- Fixed foot of a welding robot: carries the turning waist and takes in all cables. 300 a year.
- Datum: mounting face on the vertical waist axis; z up, y to the rear.
- Stand below: four M16 on a 280 mm square; 12 mm dowels at (148, −108) and (−148, 108).
- Reducer output above: 198 mm pilot, face at z 95, eight M12 on a 140 mm circle. Its case turns down to z 104, within 268 mm across.
- The waist's rim passes at z 163. Its stop lug sweeps outside radius 164, above z 132.
- Cable tube from below: 62 mm bore, flange face at z 75, four M5 on 78 mm.
- Stop pin: 30 mm shank at (0, 189), shoulder at z 128.
- Zero pin: 6 mm, through the waist's stop lug into the drum's front at z 148. Earth lead: M5 screw under the deck at (0, 70).
- Connector plate: 218 × 120 mm at y 270, centred at z 62, six M5 at x ±103.
- Nine cables need a loose loop inside.
- Loads: 3,000 N m tilting, 2,450 N m twist, 75 kN sideways on the pin. Grease must not reach the cables.

The piece is a pot, a box and a foot in one, with milled seats on several sides. A sand casting in iron gives that with one core.

The foot is 330 mm square, which leaves 25 mm outside the bolt lines. The bolts stand 198 mm from the axis, clear of the 161 mm radius drum, so a key reaches them from above.

The deck under the reducer is 20 mm thick at the screws. Eight M12 screws at about 65 kN each hold 8 × 65 × 0.12 × 0.07 ≈ 4.4 kN m by friction, against 2.45. Above it, a trough of 149 mm radius surrounds the turning case and drains outward, away from the cables. A plugged outlet lets old grease out below the reducer. The eight M8 holes on a 244 mm circle, which hold the casting on the mill, go right through the deck into the cable room. Each must be closed with an M8 × 8 set screw in thread sealant, flush with the deck, before the reducer goes on; left open, they let grease drip on the cables.

The cable room below has a radius of 150 mm and opens into a 224 mm wide box behind. The stop pin's socket is 45 mm deep in a 72 × 80 mm block that joins drum and box, so the pin's bending goes into solid metal.

The model, in FreeCAD:

```python
"""Base."""

import math
import FreeCAD as App
import Part
from FreeCAD import Vector

EAST = Vector(1, 0, 0)
LEFT = Vector(0, 1, 0)
RIGHT = Vector(0, -1, 0)
DOWN = Vector(0, 0, -1)
HERE = App.Placement()
CENTRE = [(0, 0)]
PITCH = {3: 0.5, 4: 0.7, 5: 0.8, 6: 1, 8: 1.25, 10: 1.5, 12: 1.75, 16: 2}
CLEAR = {3: 3.4, 4: 4.5, 5: 5.5, 6: 6.6, 8: 9, 10: 11, 12: 13.5, 16: 18}
DRAFT = 1.5
STOCK = 3
LEAD_IN = 0.5
DRILL_POINT = 140


def at(x, y, z):
    return App.Placement(Vector(x, y, z), App.Rotation())


def on(point, out):
    """A frame at the point, with its z along out."""
    x_dir = LEFT if out.x else EAST
    return App.Placement(Vector(*point), App.Rotation(x_dir, out.cross(x_dir), out, "ZXY"))


def lift(z):
    return at(0, 0, z)


def polar(radius, angle):
    return radius * math.cos(math.radians(angle)), radius * math.sin(math.radians(angle))


def circle(across, count, start=0):
    return [polar(across / 2, start + 360 * k / count) for k in range(count)]


def corners_of(width, height, x=0, y=0):
    return [(x + i * width / 2, y + j * height / 2) for i, j in ((-1, -1), (1, -1), (1, 1), (-1, 1))]


def outline(corners, inset=0.0):
    """A face with straight sides through (x, y) or (x, y, radius), anticlockwise, drawn in by inset."""
    points, turns = [Vector(c[0], c[1], 0) for c in corners], []
    for k, corner in enumerate(corners):
        a = (points[k] - points[k - 1]).normalize()
        b = (points[(k + 1) % len(points)] - points[k]).normalize()
        turn = math.atan2(a.cross(b).z, a.dot(b))
        inward = Vector(-(a + b).y, (a + b).x, 0).normalize()
        point = points[k] + inward * (inset / math.cos(turn / 2))
        radius = corner[2] - inset if len(corner) > 2 else 0
        run = radius * math.tan(turn / 2)
        turns.append((point - a * run, point + inward * (radius / math.cos(turn / 2) - radius), point + b * run))
    edges = []
    for k, (start, middle, end) in enumerate(turns):
        if (start - turns[k - 1][2]).Length > 1e-6:
            edges.append(Part.LineSegment(turns[k - 1][2], start).toShape())
        if (end - start).Length > 1e-6:
            edges.append(Part.Arc(start, middle, end).toShape())
    return Part.Face(Part.Wire(edges))


def rounded(width, height, radius, x=0, y=0):
    return [(*p, radius) for p in corners_of(width, height, x, y)]


def half(corners):
    """The half section (radius, z) of a round body."""
    return outline(corners).rotated(Vector(0, 0, 0), Vector(1, 0, 0), 90)


def lathed(corners, place=HERE):
    return half(corners).revolve(Vector(0, 0, 0), Vector(0, 0, 1), 360).transformed(place.toMatrix())


def rod(across, start, end, place=HERE):
    return Part.makeCylinder(across / 2, end - start, Vector(0, 0, start)).transformed(place.toMatrix())


def drafted(corners, height, edge, z, draft=DRAFT):
    """A body that narrows from its parting plane, with its far edge rounded."""
    narrower = height * math.tan(math.radians(draft))
    far = outline(corners, narrower).OuterWire.translated(Vector(0, 0, height))
    solid = Part.makeLoft([outline(corners).OuterWire, far], True, True)
    rim = [e for e in solid.Edges if all(abs(v.Z - height) < 1e-5 for v in e.Vertexes)]
    return solid.makeFillet(edge, rim).translated(Vector(0, 0, z))


def holes(face, spots, d, depth, kind="drill", through=False, over=0.5, fine=0, beyond=0):
    """Drilled, tapped, reamed or flat-bottomed holes; over is the metal that may stand above the face, beyond is how far the drill goes past a thread."""
    seats = [face * at(x, y, 0) for x, y in spots]
    if through or kind == "flat":
        return [rod(d, -depth - 0.5 * through, over, place) for place in seats]
    pitch = (fine or PITCH[d]) if kind == "tap" else 0
    drill = d - (0.2 if kind == "ream" else pitch)
    drilled = depth + (1 if kind == "ream" else beyond or 3 * pitch)
    point = drill / 2 / math.tan(math.radians(DRILL_POINT / 2))
    step = [(drill / 2, -depth), (d / 2, -depth)] if drilled > depth else []
    shape = [(0, -drilled - point), (drill / 2, -drilled), *step, (d / 2, over), (0, over)]
    return [lathed(shape, place) for place in seats]


def tapped(face, spots, d, depth, **more):
    return holes(face, spots, d, depth, "tap", **more)


def passing(face, spots, thread, depth):
    return holes(face, spots, CLEAR[thread], depth, through=True)


def spot_faced(floor, spots, d, over):
    return holes(floor, spots, d, 0, "flat", over=over)


def recess(face, d, depth, over=0.5, fit=False):
    """A round seat; a fit has a lead-in at 45 degrees."""
    r = d / 2
    mouth = [(r, -LEAD_IN), (r + LEAD_IN, 0), (r + LEAD_IN, over)] if fit else [(r, over)]
    return lathed([(0, -depth), (r, -depth), *mouth, (0, over)], face)


def flat(face, width, height, over=STOCK):
    """A milled face that is open all round."""
    return Part.makeBox(width, height, over + 0.5, Vector(-width / 2, -height / 2, 0)).transformed(face.toMatrix())


THIN_GROOVE = (2.6, 1.55)


class RV_100C:
    output = (198, 45)
    screws = (12, 8, 140)


class J1_STOP:
    at = 189
    seat = 128
    socket = (30, 45)
    d = 54
    block = (72, 80, 12, 0, 176)  # block: width, length, corner, x, y


J1_ZERO_PIN = 148


class BASE:
    side = 330
    foot = 26
    corner = 20
    drum = 161
    high = 160
    trough = 149
    deck = 100
    under = 75
    room = 150
    box = 224
    box_high = 125
    box_end = 270
    wall = 10


BASE_BOLTS, BASE_DOWELS, BOLT_SEAT = corners_of(280, 280), [(148, -108), (-148, 108)], 24
J1_SEAT, J1_OUTPUT_TURN = 140, 22.5
J1_OUTPUT = J1_SEAT - RV_100C.output[1]
TUBE_SCREWS, PLATE_SCREWS = circle(78, 4, 45), [(x, z) for x in (-103, 103) for z in (-42, 0, 42)]
BASE_UNDER, BASE_REAR, J1_STOP_SEAT = on((0, 0, BASE.under), DOWN), on((0, BASE.box_end, 62), LEFT), at(0, J1_STOP.at, J1_STOP.seat)
J1_OUTPUT_HOLES = passing(BASE_UNDER, circle(RV_100C.screws[2], RV_100C.screws[1], J1_OUTPUT_TURN), 12, J1_OUTPUT - BASE.under + 5)
TUBE_TAPS, PLATE_TAPS = tapped(BASE_UNDER, TUBE_SCREWS, 5, 8), tapped(BASE_REAR, PLATE_SCREWS, 5, 10)
EARTH_TAP = tapped(BASE_UNDER, [(0, -70)], 5, 10)
BASE_BELOW = [
    flat(on((0, 54, 0), DOWN), 336, 444, 6),
    recess(BASE_UNDER, 164, 0, STOCK + 0.5),
    recess(BASE_UNDER, 62 + 2 * THIN_GROOVE[0], THIN_GROOVE[1]),
    recess(BASE_UNDER * lift(-THIN_GROOVE[1]), 62, 24, fit=True),
    *J1_OUTPUT_HOLES,
    *TUBE_TAPS,
    *EARTH_TAP,
    *passing(on((0, 0, 0), DOWN), BASE_BOLTS, 16, BASE.foot),
    *holes(on((0, 0, 0), DOWN), [(x, -y) for x, y in BASE_DOWELS], 12, BASE.foot, "ream", True),
]
BASE_ABOVE = [
    recess(lift(BASE.deck), RV_100C.output[0], BASE.deck - J1_OUTPUT, fit=True),
    recess(lift(J1_OUTPUT), 88, 7),
    *spot_faced(lift(BOLT_SEAT), BASE_BOLTS, 33, 3),
    recess(J1_STOP_SEAT, J1_STOP.d + 2, 0, over=STOCK),
    recess(J1_STOP_SEAT, *J1_STOP.socket, fit=True),
]
BASE_BEHIND = [flat(BASE_REAR, 236, 132, 6), *PLATE_TAPS]
BASE_FRONT = [
    *tapped(on((0, -BASE.side / 2, 12), RIGHT), [(-103, 0), (103, 0)], 12, 18),  # the threads are for the shipping brackets
    *holes(on((0, 2.7 - BASE.drum, J1_ZERO_PIN), RIGHT), CENTRE, 6, 5, "ream"),
]
J1_OUTLET = on((BASE.drum - 4.5, 0, 85), EAST)
BASE_SIDE = [
    *spot_faced(J1_OUTLET, CENTRE, 22, 4),
    *tapped(J1_OUTLET, CENTRE, 14, 12, fine=1.5, beyond=107),
    *holes(on((BASE.drum - 2, 0, BASE.deck + 3), EAST), CENTRE, 8, 22),
]
BASE_HOLDS = tapped(lift(BASE.deck), circle(244, 8, 22.5), 8, 10, beyond=20)


def base_skin():
    foot = drafted(rounded(BASE.side, BASE.side, BASE.corner), BASE.foot + STOCK, 3, -STOCK)
    drum = lathed([(0, 0), (BASE.drum, 0), (BASE.drum - 3, BASE.high, 3), (0, BASE.high)])
    end = BASE.box_end + 5
    box = drafted(rounded(BASE.box, end - 60, 8, 0, (end + 60) / 2), BASE.box_high + STOCK, 4, -STOCK, 1)  # connector box
    block = drafted(rounded(*J1_STOP.block), J1_STOP.seat + 2 - BASE.deck, 2, BASE.deck)  # socket of the J1 stop
    trough = lathed([(0, BASE.deck), (BASE.trough - 2, BASE.deck, 8), (BASE.trough, BASE.high + 1), (0, BASE.high + 1)])
    return foot.fuse(drum).fuse(box).fuse(block).removeSplitter().cut(trough)


def base_core():
    inner, roof = BASE.box - 2 * BASE.wall - 8, BASE.box_high - BASE.wall
    room = lathed([
        (0, -30), (BASE.room - 2, -30), (BASE.room, -STOCK), (BASE.room - 2, BASE.under - STOCK, 14),
        (27, BASE.under - STOCK), (27, BASE.deck), (25, BASE.deck + 25), (0, BASE.deck + 25),
    ])
    passage = outline(rounded(inner - 2, 60, 8, 0, BASE.wall + 31)).extrude(Vector(0, 0, -120))
    passage = passage.transformed(on((0, 60, 0), RIGHT).toMatrix())
    box = outline(rounded(inner, roof - BASE.wall, 6, 0, (roof + BASE.wall) / 2)).extrude(Vector(0, 0, 150 - BASE.box_end))
    box = box.transformed(on((0, 171, 0), RIGHT).toMatrix())
    socket = outline(rounded(*J1_STOP.block)).extrude(Vector(0, 0, -J1_STOP.socket[1] - 8))
    socket = socket.translated(Vector(0, 0, J1_STOP.seat))
    return room.fuse(passage).fuse(box).removeSplitter().cut(socket)


part = base_skin().cut(base_core())
for tool in BASE_HOLDS + BASE_BELOW + BASE_ABOVE + BASE_BEHIND + BASE_FRONT + BASE_SIDE:
    part = part.cut(tool)

result = part.removeSplitter()
Part.show(result)
```
